Three AA cells (IEC LR6) lie side by side in a toy's battery bay. This contact joins the plus end of one cell to the minus end of the next. Two are used in each toy, 200,000 a year.

Datum: the bay's floor, midway between the two cells.

- Cell axes: 7.6 mm to each side and 7.4 mm above the floor. The plus pip stands 1 mm proud.
- At the minus end a coil spring, 5 mm outside and 4.1 mm inside, is soldered on and must sit on the axis.
- Side grooves: 0.67 mm wide and 26.8 mm apart at their bottoms, narrowing to 0.38 and 26.5 mm at the floor. The bay is 15.2 mm deep.
- Floor: 1.6 mm thick, with a slot 4.2 × 1 mm at the middle. The contact must stay in when the cells are changed.
- Current: 1 A at most.
- Indoor use; contact faces must not rust.

Steel is enough here. Over the 15.2 mm between the cells, a section of 0.3 × 14.9 mm has under 1 milliohm, so 1 A loses less than a millivolt. I stamp it from 0.3 mm strip and nickel-plate it against rust and for soldering.

The plate is 26.2 mm wide and 14.9 mm high, and slides down the grooves. Two dimples stand 0.6 mm proud on the cell axes. One meets the plus pip. The other is 3.8 mm across at its foot and centres the 4.1 mm spring for soldering, so both ends use the same form.

A tab 3.6 mm wide passes through the floor and is folded flat behind it, with an inside radius of 0.3 mm. That locks the contact without a screw. The fold is made in the bay, because a bent tab wouldn't pass the slot.

The part in CadQuery (millimetres):

```python
"""Bridge contact. The origin is the middle of the plate's lower back edge, 0.05 mm above the bay's floor; y points up from the floor, z to the cells."""

import math
import cadquery as cq

THIN = 1.6  # thickness of the bay's floor
CELL_Y = 25.4
CELL_PITCH = 15.2
BAY_FLOOR = 18
CONTACT_T = 0.3
CONTACT_W = 11
CONTACT_H = 14.9
CONTACT_TAB = (3.6, 6)
CONTACT_Y, TAB_HOLE = BAY_FLOOR + 0.05, (1.8 - CONTACT_TAB[1], 1.5)  # height, diameter
DIMPLE_D, DIMPLE_H, DIMPLE_AT = 2.6, 0.6, CELL_Y - CONTACT_Y  # reaches the 1 mm pip of an IEC LR6 cell, or centres a spring

tab_w, tab_l = CONTACT_TAB
start, arc = CONTACT_Y - BAY_FLOOR + THIN - CONTACT_T, 0.75 * math.pi * CONTACT_T

# The plate for two cells, with the root of the tab
plate = (
    cq.Workplane("XY")
    .box(CELL_PITCH + CONTACT_W, CONTACT_H, CONTACT_T, centered=(True, False, False))
    .edges("|Z")
    .fillet(1)
    .union(
        cq.Workplane("XY", origin=(0, -start, 0))
        .box(tab_w, start, CONTACT_T, centered=(True, False, False))
    )
    .edges(cq.selectors.BoxSelector((-tab_w, -0.1, -1), (tab_w, 0.1, 1)))
    .fillet(0.4)
)

# Dimples, hollow at the back
cone = cq.Solid.makeCone(DIMPLE_D / 2 + DIMPLE_H, DIMPLE_D / 2, DIMPLE_H)
dimples = (
    cq.Workplane("XY")
    .pushPoints([(-CELL_PITCH / 2, DIMPLE_AT), (CELL_PITCH / 2, DIMPLE_AT)])
    .eachpoint(lambda loc: cone.moved(loc))
)
plate = plate.union(dimples.translate((0, 0, CONTACT_T))).cut(dimples)

# The fold, a quarter turn towards the cells
fold = (
    cq.Workplane("XZ", origin=(0, -start, 0))
    .center(0, CONTACT_T / 2)
    .rect(tab_w, CONTACT_T)
    .revolve(90, (0, 1.5 * CONTACT_T, 0), (-1, 1.5 * CONTACT_T, 0))
)

# The tab that passes through the bay's floor
tab = (
    cq.Workplane("XY", origin=(0, -start - 2 * CONTACT_T, 2 * CONTACT_T))
    .box(tab_w, CONTACT_T, tab_l - start - arc, centered=(True, False, False))
    .edges("|Y and >Z")
    .fillet(1)
)
hole = (
    cq.Workplane("XZ", origin=(0, -start, 2 * CONTACT_T - TAB_HOLE[0] - start - arc))
    .circle(TAB_HOLE[1] / 2)
    .extrude(3 * CONTACT_T)
)

result = plate.union(fold).union(tab.cut(hole))
```
